- Carries 45 A from an upright supply rod near the axis of a wafer heater out to a graphite leg at its rim.
- Datum: the heater's axis; x outward. The rod has a flat, 12 mm high, with an M3 thread at x = 6 mm and mid-height. The flat lies 1 mm off the axis, toward the leg.
- The leg is 8 mm thick, with a 3.2 mm hole at x = 59.4, level with the rod's thread. Its outer edge is at x = 63.
- Rod and leg face each other from opposite sides, with their faces 3 mm apart.
- The leg is brittle and cannot hold a thread. Its screw is M3 × 12, with a 0.5 mm washer.
- An equal conductor at 50 V lies opposite, turned by half a turn about the axis.
- Ultra-high vacuum, behind heat shields; assume up to 1,000 °C.
- 16 a year.

At 1,000 °C in vacuum, beside graphite, I want a metal that stays stiff and does not evaporate: molybdenum. A flat bar does the job, laser cut from 3 mm sheet, which exactly fills the space between rod and leg.

- It stands on edge, 12 high, and runs from x = 2 to 63.
- Its weakest section, at the rod's hole, is (12 − 3.2) × 3 = 26 mm², so 45 A gives 1.7 A/mm². Self-heating is under about 1 W.
- At the rod it has a plain 3.2 hole, since the rod is threaded.
- At the leg it is tapped M3, because graphite cannot be. The screw has 12 − 8 − 0.5 = 3.5 mm left, enough for the full 3 mm of thread.
- The inner end stops 2 mm short of the axis, which keeps the two straps about 4.5 mm apart.

CAD program (build123d, mm):

```python
"""Heater strap. Stands on edge between the supply rod and the graphite leg, but is drawn lying flat:
x is the radius from the heater's axis, y runs along its height and z through its thickness."""

from build123d import *

HEATER_D = 126
TERMINAL_X = 59.4
STRAP_T = 3
STRAP_Z = (1237, 1249)
LEAD_X = 6
HEATER_HOLE = 3.2
ADD = Mode.ADD
CUT = Mode.SUBTRACT
HERE = Location()


def spots(at):
    """One place or a list of them, as locations."""
    return [p if isinstance(p, Location) else Pos(*p) for p in (at if isinstance(at, list) else [at])]


def rod(d, z0, z1, at=HERE, mode=ADD):
    with Locations(*[p * Pos(0, 0, (z0 + z1) / 2) for p in spots(at)]):
        Cylinder(d / 2, abs(z1 - z0), mode=mode)


def bore(d, z0, z1, at=HERE):
    rod(d, z0, z1, at, CUT)


def block(x0, x1, y0, y1, z0, z1, at=HERE, mode=ADD):
    with Locations(*[p * Pos((x0 + x1) / 2, (y0 + y1) / 2, (z0 + z1) / 2) for p in spots(at)]):
        Box(abs(x1 - x0), abs(y1 - y0), abs(z1 - z0), mode=mode)


half = (STRAP_Z[1] - STRAP_Z[0]) / 2
with BuildPart() as strap:
    block(LEAD_X - 4, HEATER_D / 2, -half, half, 0, STRAP_T)
    bore(HEATER_HOLE, 0, STRAP_T, (LEAD_X, 0))
    bore(3, 0, STRAP_T, (TERMINAL_X, 0))

result = strap.part
```
